- Closes a van's right flank between the wheels, below the floor, and surrounds the charging inlet.
- Datum: halfway between the axles, at the road. The axles lie 1,200 mm either way, 280 up; keep 330 mm from them.
- Its back rests on a 40 mm square sill, centred 520 up, and on four upright stays at 260 and 780 either way. Screws of 4.8 mm enter both, at 520 and 285 up.
- The wall above begins at 540. Keep 200 mm above the road.
- The inlet sits 560 behind the datum, 420 up: barrel 64 across, flange 92 square, four M5 screws on a 72 square. A bracket behind takes the plug's pull.
- Stones, kerb knocks, 60 °C in the sun.
- 3,000 a year.

The panel is about 2 m long and shallow, so a vacuum-forming tool costs far less than an injection mould of that size. Black PP bends under a kerb knock and hides scratches.

A flat sheet would flap, so the bottom and both arches turn back by 22 mm with 5 degrees of draft. The top stays open, because the sill lies right behind it. The lower edge is 240 mm above the road.

Eight lengthwise slots of 6 by 20 mm take the screws for the sill and stays, with 15 mm washers under the heads. For the inlet, four overlapping 50 mm holes clear the 64 mm barrel, and the flange hides their outline; one hole saw does it all. Each hole takes away the next one's centre, so the saw's pilot drill must run in a board clamped behind.

Between screws 520 mm apart, PP grows about 2 mm more than steel over 40 K. Round 5.5 mm holes would give only 0.7 mm, and the skirt would bow in the sun. The inlet's bracket holds it fast, and at the farthest screws, 1,340 mm away, it must slide by about 5 mm either way. The slots allow 7.6 mm. The screws are driven only until the washers touch, because tight ones would stop the skirt from sliding. Bowing in the sun must still be tested.

The arches have a radius of 340 mm at the face. The draft brings their back edges to 338 mm from the axles, and with the slots the front one comes about 6 mm nearer in the sun, which leaves 332 mm. A radius of 330 mm would leave only 328 mm, and 322 mm in the sun.

The part in build123d (millimetres):

```python
"""Right skirt."""

import math
from build123d import *

WHEELBASE = 2400
WHEEL_R = 280
SILL_Z = 540
ARCH_R = 340  # at the face; draft and growth in the sun bring the edge up to 8 nearer the axle
SKIRT_Z = 240
SKIRT_DEEP = 22
SHELL = 3
TRIMMED_GAP = 0.5
RAIL_H = 100
RAIL_Z = 450
RAIL_TOP = RAIL_Z + RAIL_H / 2
BEARER = 40
BEARER_Z = RAIL_TOP + BEARER / 2
SKIRT_SCREW_Y = (-780, -260, 260, 780)
STAY_SCREW_Z = 285
SCREW_SLOT = (20, 6)  # along the van and up; the skirt slides under its screws as it warms
SUB = Mode.SUBTRACT
FLIP = Rot(180, 0, 0)
HERE = Location()
STANDING = (Align.CENTER, Align.CENTER, Align.MIN)
SIDE = Plane.YZ


def tan(degrees):
    return math.tan(math.radians(degrees))


def corners(across, along, at=(0, 0)):
    return [(at[0] + i * across / 2, at[1] + j * along / 2) for i in (-1, 1) for j in (-1, 1)]


def pair(pitch, at=(0, 0)):
    return [(at[0] - pitch / 2, at[1]), (at[0] + pitch / 2, at[1])]


def outline(*points):
    """A polygon; a third number rounds that corner."""
    with BuildSketch() as sketch:
        Polygon(*(p[:2] for p in points), align=None)
        for radius in sorted({p[2] for p in points if len(p) == 3}):
            fillet([v for v in sketch.vertices() if any(p[2:] == (radius,) and math.dist(p[:2], (v.X, v.Y)) < 1e-4 for p in points)], radius)
    return sketch.sketch


def pad(sketch, start, end, plane=Plane.XY, mode=Mode.ADD):
    extrude(plane.offset(start) * sketch, end - start, dir=plane.z_dir, mode=mode)


def boss(diameter, start, end, spots=((0, 0),), plane=Plane.XY, mode=Mode.ADD, draft=0):
    """Cylinders along the plane's normal; with draft they narrow from start to end."""
    with Locations(*(plane.location * Pos(u, v, start) * (FLIP if end < start else HERE) for u, v in spots)):
        if draft:
            Cone(diameter / 2, diameter / 2 - abs(end - start) * tan(draft), abs(end - start), align=STANDING, mode=mode)
        else:
            Cylinder(diameter / 2, abs(end - start), align=STANDING, mode=mode)


def holes(diameter, start, end, spots=((0, 0),), plane=Plane.XY, draft=0):
    boss(diameter, start, end, spots, plane, SUB, draft)


def slots(length, width, start, end, spots):
    """Slots along x."""
    with BuildSketch() as sketch:
        with Locations(*spots):
            SlotOverall(length, width)
    pad(sketch.sketch, start, end, mode=SUB)


def skirt_body(inset, past=0):
    """A shallow pan between the arches: x along the van, y up from the road, z outward from its face."""
    deep, draft, top = SKIRT_DEEP + past, 5, SILL_Z - TRIMMED_GAP + past
    with BuildPart() as body:
        pad(outline((SKIRT_Z + inset, -inset), (top, -inset), (top, -deep), (SKIRT_Z + inset - (deep - inset) * tan(draft), -deep)), 100 - WHEELBASE / 2, WHEELBASE / 2 - 100, SIDE)
        holes(2 * (ARCH_R + inset), 0, -deep, pair(WHEELBASE, (0, WHEEL_R)), draft=draft)
        fillet([e for e in body.edges() if e.bounding_box().size.Z > 10 and e.center().Y < WHEEL_R], 20 - inset)
        fillet([e for e in body.edges().group_by(Axis.Z)[-1] if e.center().Y < SILL_Z - 1], 12 - inset)
    return body.part


SKIRT_SCREWS = [(y, z) for y in SKIRT_SCREW_Y for z in (BEARER_Z, STAY_SCREW_Z)]
INLET_AT = (-560, 420)
INLET_SCREWS = corners(72, 72)
INLET_DRILL, INLET_DRILLED = 50, corners(22, 22, INLET_AT)


def make_left_skirt():
    with BuildPart() as skirt:
        add(skirt_body(0))
        add(skirt_body(SHELL, 10), mode=SUB)
        slots(*SCREW_SLOT, -SHELL, 0, SKIRT_SCREWS)
    return skirt.part


with BuildPart() as skirt:
    add(make_left_skirt())
    holes(INLET_DRILL, -SHELL, 0, INLET_DRILLED)  # four overlapping holes under the inlet's flange
    holes(5.5, -SHELL, 0, INLET_SCREWS, Plane(INLET_AT))

result = skirt.part
```
